A robot's claw rolls on this spindle. Heights run along the roll axis from the wrist's pitch axis. Two 6906 bearings (30 × 47 × 9 mm) sit at 72 to 81 and 91 to 100 mm, in a case whose face ends at 100. A gear seats on the tail at 70 mm, held by four M4 screws and two 4 mm dowels on a 22 mm circle; the dowels enter 6 mm. Two claw plates, 25 mm apart, are each held by two M5 screws 12 mm either side of the axis at height 107. A 10 mm worm shaft passes through, in a bush 12 mm outside, and its worm begins at 123. Roll torque peaks at 34 N m, and 15 kg hangs at height 220. It works outdoors; 30 are made a year.

Everything here is round except the plates' seats, so the spindle is turned, then given two flats. I use 7075-T6 because the dowels and threads bear directly on it.

The 30 mm journal runs from 70 to 100 mm. A 34.5 mm collar, 1 mm high, presses only on the outer bearing's inner ring and keeps the 44 mm head off that bearing's seal and outer ring. The head ends at 113, 10 mm short of the worm. Its flats stand 25 mm apart for the plates, with M5 threads right through.

The 12 mm bore takes the bush and leaves 3 mm of wall to the M4 threads and dowel holes. At peak torque each dowel carries 34 / 0.022 = 1,545 N, or 1,545 / (4 × 6) = 64 MPa on the aluminium. Bending is light: 147 N × 0.125 m gives 7 MPa in the journal.

The model, in FreeCAD:

```python
"""Roll spindle."""

from math import cos, radians, sin

import FreeCAD as App
import Part
from FreeCAD import Vector

SIDES = (-1, 1)
X = Vector(1, 0, 0)
Z = Vector(0, 0, 1)
THREAD_PITCH = {3: 0.5, 4: 0.7, 5: 0.8, 6: 1, 8: 1.25, 10: 1.5}
BEARINGS = {6205: (25, 52, 15), 6002: (15, 32, 9), 6006: (30, 55, 13), 6906: (30, 47, 9), 6802: (15, 24, 5), 7902: (15, 28, 7), 708: (8, 22, 7)}
ROLL_BEARINGS = (72, 91)
SPINDLE_PCD = 22
SPINDLE_D = 30
SPINDLE_SHOULDER = 34.5
SPINDLE_ENDS = (70, 113)
PALM_GAP = 25
PALM_SCREW = (12, 107)
DOWEL_HOLE = 3.98


def polar(r, angle):
    return r * cos(radians(angle)), r * sin(radians(angle))


def bolt_circle(d, first=45):
    return [polar(d / 2, angle) for angle in range(first, 360, 90)]


def turned(*points):
    """The half section of a turned piece from (diameter, z) corners, or (diameter, z, chamfer)."""
    ring, path = [Vector(p[0] / 2, 0, p[1]) for p in points], []
    for k, (p, at) in enumerate(zip(points, ring)):
        path += [at + (to - at).normalize() * p[2] for to in (ring[k - 1], ring[(k + 1) % len(ring)])] if len(p) == 3 else [at]
    return Part.Face(Part.makePolygon(path + path[:1]))


def block(xs, ys, zs):
    return Part.makeBox(abs(xs[1] - xs[0]), abs(ys[1] - ys[0]), abs(zs[1] - zs[0]), Vector(min(xs), min(ys), min(zs)))


def span(width):
    return -width / 2, width / 2


def holes(d, depth, *places):
    """Holes that go down each place's z axis."""
    return [Part.makeCylinder(d / 2, depth, at, z_dir * -1) for at, z_dir in places]


def tapped(d, depth, *places):
    """Blind threads, with the tap drill's run-on."""
    return holes(d, depth, *places) + holes(d - THREAD_PITCH[d], depth + 3 * THREAD_PITCH[d], *places)


(tail, nose), shoulder = SPINDLE_ENDS, ROLL_BEARINGS[1] + BEARINGS[6906][2]
spindle = turned((12, tail), (SPINDLE_D, tail, 0.5), (SPINDLE_D, shoulder), (SPINDLE_SHOULDER, shoulder), (SPINDLE_SHOULDER, shoulder + 1),
                 (44, shoulder + 1), (44, nose, 0.5), (12, nose, 0.3)).revolve(Vector(0, 0, 0), Z, 360)
for side in SIDES:
    spindle = spindle.cut(block((side * PALM_GAP / 2, side * PALM_GAP), span(50), (shoulder + 0.5, nose)))
    spindle = spindle.cut(holes(5, PALM_GAP, (Vector(PALM_GAP / 2, side * PALM_SCREW[0], PALM_SCREW[1]), X)))
spindle = spindle.cut(tapped(4, 11, *[(Vector(x, y, tail), Z * -1) for x, y in bolt_circle(SPINDLE_PCD)]))
spindle = spindle.cut(holes(DOWEL_HOLE, 9, *[(Vector(x, 0, tail), Z * -1) for x in span(SPINDLE_PCD)]))

result = spindle.removeSplitter()
Part.show(result)
```
